Stops an 80 kg battery tray from rolling right out of a tractor before its trolley stands underneath. It rides on the tray. Datum: its pivot, x outward, y up.
- Pivot: shoulder screw, 12 mm diameter, 16 mm between head and support.
- Below: a flat steel bar with its top at y −14, from x −295 to 125.
- The bay's lintel has its lower edge at y 72. When the tray must stop, the lintel's inner face stands at x 10.
- The deck's underside is at y 95. A tab for the lid's middle screw hangs from it down to y 87, and the nose passes under that tab.
- The tray arrives at up to 0.3 m/s.
- Going in, the tray must pass without a hand on the catch. Going right out, a hand frees it.
- It must reset itself, with no spring to fail.
- 40 a year.

Gravity can do the resetting, so this is a two-armed lever: a nose that stands up and a heavier tail that lies on the bar. Laser cutting gives the whole profile from 15 mm S355, which leaves 1 mm of play on the screw.

The nose is 20 mm wide and 83 mm high, so it overlaps the lintel by 11 mm and clears the deck by 12, but the lid's tab by only 4. Its front lies at x 10. When it strikes, the tail's end, 70 to 90 mm behind the pivot, bears on the bar. The tray brings 80 × 0.3² / 2 = 3.6 J. The nose's root yields at 1,000 mm³ × 355 MPa / 64 mm = 5.5 kN; how hard the blow is depends on the bar's give, so it must be tested.

On the way in, the lintel meets the nose's sloped back and tips it. A heel lands on the bar at 35°, where the nose is 67 mm high and passes under. The tail then pulls it upright again. To let the tray right out, a hand tips the nose the same way, outward, which the lintel blocks while the nose stands against it: first push the tray back in by at least 33 mm.

The model, in build123d:

```python
"""Tray catch. Its tail holds its nose up. The lintel tips it as the tray goes in; to draw the tray right out, onto its trolley, a hand tips it until its heel lands."""

from math import cos, radians, sin
from build123d import *

CATCH_PIVOT = 14
CATCH_NOSE = (20, 83)
CATCH_TAIL = 90
CATCH_HEEL = 24
CATCH_T = 15
CATCH_SWING = 35
CATCH_SCREW = (12, 16, 10)


def circles(points, d):
    """Holes in the open sketch."""
    with Locations(*points):
        Circle(d / 2, mode=Mode.SUBTRACT)


half, high = CATCH_NOSE[0] / 2, CATCH_NOSE[1]
heel = (CATCH_HEEL, (CATCH_HEEL * sin(radians(CATCH_SWING)) - CATCH_PIVOT) / cos(radians(CATCH_SWING)))
tail = [(-half, 12), (-CATCH_TAIL, 12), (-CATCH_TAIL, -CATCH_PIVOT), (20 - CATCH_TAIL, -CATCH_PIVOT), (30 - CATCH_TAIL, -11), (6, -11)]
with BuildPart() as catch:
    with BuildSketch():
        Polygon(*tail, heel, (half, 14), (half, high), (2, high), (-half, high - 23), align=None)
        circles([(0, 0)], CATCH_SCREW[0] + 0.3)
    extrude(amount=CATCH_T)

result = catch.part
```
